Users lift a floor robot's dust bin out by this handle, which otherwise lies folded under a lid. Datum: the middle of its pivot axis, which runs along x.

- Pivots: two pairs of ears on the bin's cover, centred at x ±55 mm, each pair with a gap of 5.4 mm. A fixed steel pin, 1.5 mm across, crosses each gap.
- The cover's top is 1.9 mm below the axis, and the closed lid 2.3 mm above it.
- The cover ends 51 mm behind the axis and 50 mm ahead of it. The handle swings 180° between the two sides.
- Load: the full bin weighs 0.43 kg; allow 10 N for a jerk.
- At least three fingers must fit through, and the user should see at once where to pull.
- 100,000 a year.

There are 4.2 mm between cover and lid, so the handle is a flat bail 3 mm thick. It rests on the cover and stays 1.2 mm under the lid. It is moulded in ABS, in orange to be seen.

The bail reaches 42 mm from the axis, inside the cover's edge both ways. Legs 5 mm wide leave 0.2 mm on each side in the ears, and the opening of 105 × 34 mm takes a whole hand's fingers.

The grip is 8 mm deep in the direction of the pull. Taken as a beam on its two legs, it sees 10 × 110 / 4 = 275 N mm, or 275 / 32 = 9 MPa. Its inner corners are rounded at 8 mm.

Round pivots 3.7 mm across clear the cover through the whole swing, and 1.65 mm holes turn on the pins. The mould parts through the pivots, with a slide for each hole.

The model, in FreeCAD:

```python
"""Bin handle. A bail with its pivots on the x axis; it folds toward the rear."""

import math
import FreeCAD as App
import Part
from FreeCAD import Vector

HANDLE_X = 55
HANDLE_L = 42

# local z along x, local x along y
YZ = App.Rotation(Vector(1, 1, 1), 120)


def outline(*corners):
    """A polygon; a third number rounds that corner, which must be square."""
    points = [Vector(c[0], c[1], 0) for c in corners]
    first = last = points[0]
    edges = []
    for i, c in enumerate(corners):
        p = points[i]
        start = end = p
        if len(c) == 3:
            r = c[2]
            to_last = (points[i - 1] - p).normalize()
            to_next = (points[(i + 1) % len(points)] - p).normalize()
            start, end = p + to_last * r, p + to_next * r
            middle = p + (to_last + to_next) * (r * (1 - math.sqrt(0.5)))
        if i:
            edges.append(Part.makeLine(last, start))
        else:
            first = start
        if len(c) == 3:
            edges.append(Part.Arc(start, middle, end).toShape())
        last = end
    edges.append(Part.makeLine(last, first))
    return Part.Face(Part.Wire(edges))


def prism(face, z0, z1):
    """The face at z0, extruded to z1."""
    return face.translated(Vector(0, 0, z0)).extrude(Vector(0, 0, z1 - z0))


def post(d, x0, x1):
    """A round boss along the x axis from x0 to x1."""
    cylinder = Part.makeCylinder(d / 2, x1 - x0)
    cylinder.Placement = App.Placement(Vector(x0, 0, 0), YZ)
    return cylinder


x, half = HANDLE_X, 2.5
handle = prism(outline((x + half, 0), (x + half, HANDLE_L, 14), (-x - half, HANDLE_L, 14), (-x - half, 0), (half - x, 0), (half - x, HANDLE_L - 8, 8), (x - half, HANDLE_L - 8, 8), (x - half, 0)), -1.9, 1.1)
handle = handle.multiFuse([post(3.7, s * x - half, s * x + half) for s in (1, -1)]).removeSplitter()
handle = handle.cut(post(1.65, -2 * x, 2 * x))

result = handle
Part.show(result)
```
